In the middle of a water cannon's nozzle a spreading cone has to stand in front of the throat, and this piece carries it from a hub further back, 800 a year. Measured forward from the hub's front face, which has an M8 thread 30 mm deep, the throat is 25 mm across from 87 to 97 mm, the nozzle's body ends at 101 mm, and the cone's 12 mm socket starts at 97.5 mm and bottoms at 112 mm, where an M6 screw from the front enters by 10 mm. Fast water pulls the cone forward with up to 600 N, and the piece has to be tightened through the open nozzle before the cone goes on.

The cone's socket sets 12 mm at the tip, and I keep that diameter all the way back. It leaves a clear ring 6.5 mm wide in the throat, and the piece turns from one bar without steps in the flow. 303 resists the water and cuts cleanly.

The shoulder seats on the hub, and the shaft is 112 mm long from there, so the cone's place follows from a single length. Behind the shoulder is 14 mm of M8 thread with a 6.2 mm undercut, which lets the shoulder close fully. That undercut is the weakest section: 600 N on 30 mm² is 20 MPa.

Two spanner flats, 10 mm across and 8 mm long, sit at the very tip. They start at 104 mm, outside the body, so a spanner reaches them, and the cone then covers them. The M6 thread in the end is 12 mm deep, 2 mm more than the screw uses.

CAD program (FreeCAD, mm):

```python
"""Stem."""

import FreeCAD as App
import Part
from FreeCAD import Vector

CH = 0.5  # lead-ins and broken edges
PITCH = {3: 0.5, 4: 0.7, 5: 0.8, 6: 1, 8: 1.25}
OUTLET_END = 164
BODY_SPIGOT_L = 6
VANE_Y = OUTLET_END - BODY_SPIGOT_L
VANE_L = 30
STEM_D, STEM_THREAD, STEM_TAP, STEM_END = 12, 14, 12, 300


def outline(points):
    """A face through corners; they are (radius, z) of a turned piece."""
    corners = [Vector(r, 0, z) for r, z in points]
    return Part.Face(Part.makePolygon(corners + corners[:1]))


def drill(diameter, depth, top):
    return Part.makeCylinder(diameter / 2, depth, Vector(0, 0, top - depth))


def core_depth(size, depth):
    return depth + 1.6 * PITCH[size]


def tap(size, depth, top):
    """A blind thread, and the core hole under it."""
    thread = drill(size, depth, top)
    core = drill(size - PITCH[size], core_depth(size, depth), top)
    return thread.fuse(core)


STEM_L, STEM_R = STEM_END - VANE_Y - VANE_L, STEM_D / 2 - 0.02
STEM_OUTSIDE = [(3.2, -STEM_THREAD), (4, 0.8 - STEM_THREAD), (4, -2.5), (3.1, -2.5), (3.1, 0), (STEM_R, 0), (STEM_R, STEM_L - CH), (STEM_R - CH, STEM_L)]
STEM_FLATS, STEM_FLATS_L = 10, 8  # at its tip, which stands out of the body

stem = outline([(0, -STEM_THREAD), *STEM_OUTSIDE, (0, STEM_L)]).revolve(Vector(0, 0, 0), Vector(0, 0, 1), 360)
for y in (-STEM_FLATS / 2 - 4, STEM_FLATS / 2):
    stem = stem.cut(Part.makeBox(STEM_D, 4, STEM_FLATS_L, Vector(-STEM_D / 2, y, STEM_L - STEM_FLATS_L)))
stem = stem.cut(tap(6, STEM_TAP, STEM_L))

result = stem.removeSplitter()
Part.show(result)
```
